This upright plate is one wall of a leg that ties a crawler's track beam to its upper frame, at the end of the machine. Measure x from the machine's middle plane and z from the ground. It joins a cross tube's end plate at x 345 (z 475 to 825), a lengthwise 220 mm square tube with 20 mm corner radii centred at x 545, z 685, which runs straight through it, and the track beam: cheek at x 780, from z 211 to a top face at z 540.

The deck's pads begin at z 795, and the returning chain needs everything above z 600 outboard of x 720. At worst the track pushes up with 38 kN at x 925. Outdoors, in mud; 120 a year.

The tube runs through, so the plate is open at the top and wraps three sides of it like a cradle. The two lower inside corners have the tube's own 20 mm radius, which lets the weld run round with no wider gap than at the sides. Inboard, the plate rises to z 795 beside the tube and meets the cross tube's end.

The opening is 222 mm wide, which gives the tube 1 mm of play on each side. The tube may come 0.6% or 1.3 mm oversize, and then wouldn't drop into an opening of 220 mm. The fillet welds bridge the play.

Outboard, a sloping arm about 235 mm deep goes down to the cheek and stays under the chain. At the tube's lower outer corner 178 mm of depth remain, 338 mm from the load: 38 kN × 338 mm = 12.8 kN m, or 162 MPa in 15 mm plate without help from the welds. Under the inner corner only 30 mm remain, so there the welds pass the load into the tube.

The foot follows the cheek's full height, and a 40 mm tongue laps onto the beam's top face to spread the end of the weld. Laser-cut S355 suits an outline like this, and it welds readily.

The model, in CadQuery:

```python
"""Cradle plate, drawn lying flat: x is measured from the machine's middle plane, y is the height above the ground (the brief's z), and the thickness runs along z."""

import cadquery as cq

SHOE_PLATE = 8
GROUSER = 18
LINK_TOP, LINK_RAIL = 33, 42  # from the pin to the shoe, and to the rail
SHOE_FACE = LINK_TOP + SHOE_PLATE
TRACK_X = 925
GROUND_PINS = SHOE_FACE + GROUSER
ROLLER_D = 120
ROLLER_Z = GROUND_PINS + LINK_RAIL + ROLLER_D / 2 + 0.1
COLLAR_FOOT = 50
BEAM_HALF = 145
BEAM_TOP = 540
BEAM_FOOT = ROLLER_Z + COLLAR_FOOT
DECK_TOP = 830
DECK_T = 20
PAD_T = 15
INNER_BEAM = 220
INNER_R = 20
INNER_X = 545
INNER_PLAY = 1  # on each side of the inner beam, which may come 1.3 oversize
INNER_TOP = DECK_TOP - DECK_T - PAD_T
INNER_FOOT, INNER_IN, INNER_OUT = INNER_TOP - INNER_BEAM, INNER_X - INNER_BEAM / 2, INNER_X + INNER_BEAM / 2
LEG_T = 15
CROSS_HALF = 325
BOX_END_T = 20
LEG_IN, LEG_OUT = CROSS_HALF + BOX_END_T, TRACK_X - BEAM_HALF
LEG_ROOF, LEG_SHIN = [(INNER_OUT, 672), (LEG_OUT, 510)], [(726, BEAM_FOOT), (450, 545)]
LEG_LAP = 40  # the tongue's reach onto the track beam's top face
LEG_FOOT = [(742, BEAM_TOP + 20), (LEG_OUT + LEG_LAP, BEAM_TOP + 6), (LEG_OUT + LEG_LAP, BEAM_TOP), (LEG_OUT, BEAM_TOP), (LEG_OUT, BEAM_FOOT), *LEG_SHIN]
LEG_KNEE_Z = LEG_SHIN[1][1]

inboard, outboard = INNER_IN - INNER_PLAY, INNER_OUT + INNER_PLAY  # the opening's sides
corners = [(LEG_IN, INNER_TOP), (inboard, INNER_TOP), (inboard, INNER_FOOT), (outboard, INNER_FOOT), (outboard, LEG_ROOF[0][1]), *LEG_FOOT, (LEG_IN, LEG_KNEE_Z)]
cradle = (
    cq.Workplane("XY")
    .polyline(corners)
    .close()
    .extrude(LEG_T)
    .edges("|Z")
    .filter(lambda e: abs(e.Center().y - INNER_FOOT) < 1)
    .fillet(INNER_R)  # the weld runs round the beam's corners
)

result = cradle
```
